Two ring magnets hold a spinning rotor up and down by pulling on a steel disc. You design the winding that goes into each; 1,000 a year.
- It lies in a ring groove in steel: 30 mm inside diameter, 52 mm outside, 11 mm deep, open on one face. Nothing may stand out of the groove.
- Both leads leave through a 3.5 mm hole in the groove's floor, at radius 24.
- The controller supplies 1 A steadily and 3 A in short bursts.
- At least 240 ampere-turns are needed steadily to carry the rotor.
- It is potted in the groove, in dry nitrogen at low pressure, so heat leaves only through the steel.

The groove is small and the current is limited to 1 A, so the force has to come from turns. A ring wound on a former and impregnated fills the space best: 30.2 mm inside, 51.8 outside and 10.2 high. That leaves 0.1 mm at each wall and 0.8 mm of depth for the inner lead and potting resin, which insulates it and carries its heat into the steel.

In this section, 110 mm², go 270 turns of 0.6 mm wire. Their copper is 76 mm², a fill of 0.69, which is close to what can be wound neatly. At 0.95 A they give 256 ampere-turns.

The inner lead sets the ring's height. It has to cross under the winding to the hole at radius 24, and is about 0.65 mm thick with its enamel. A ring 10.5 mm high would leave it only 0.5 mm of depth, and the lead would push the ring 0.15 mm out of the groove, towards the spinning disc. At 10.2 mm high, the ring leaves 0.8 mm under it for the lead. The 270 turns fit as 18 nested layers of 15, and both ends then come out at the groove's floor.

The wire is about 35 m long and 2.2 Ω, so it makes 2 W steadily. A 3 A burst makes about 20 W, which the steel soaks up if it stays short.

The part in FreeCAD (millimetres):

```python
"""Axial coil."""

import FreeCAD as App
import Part
from FreeCAD import Vector

LINER = 0.1
AXIAL_COIL_R0, AXIAL_COIL_R1, AXIAL_COIL_H = 15, 26, 11

r0 = AXIAL_COIL_R0 + LINER
r1 = AXIAL_COIL_R1 - LINER
length = AXIAL_COIL_H - 0.8  # the inner lead crosses under the ring

result = Part.makeCylinder(r1, length).cut(Part.makeCylinder(r0, length))
Part.show(result)
```
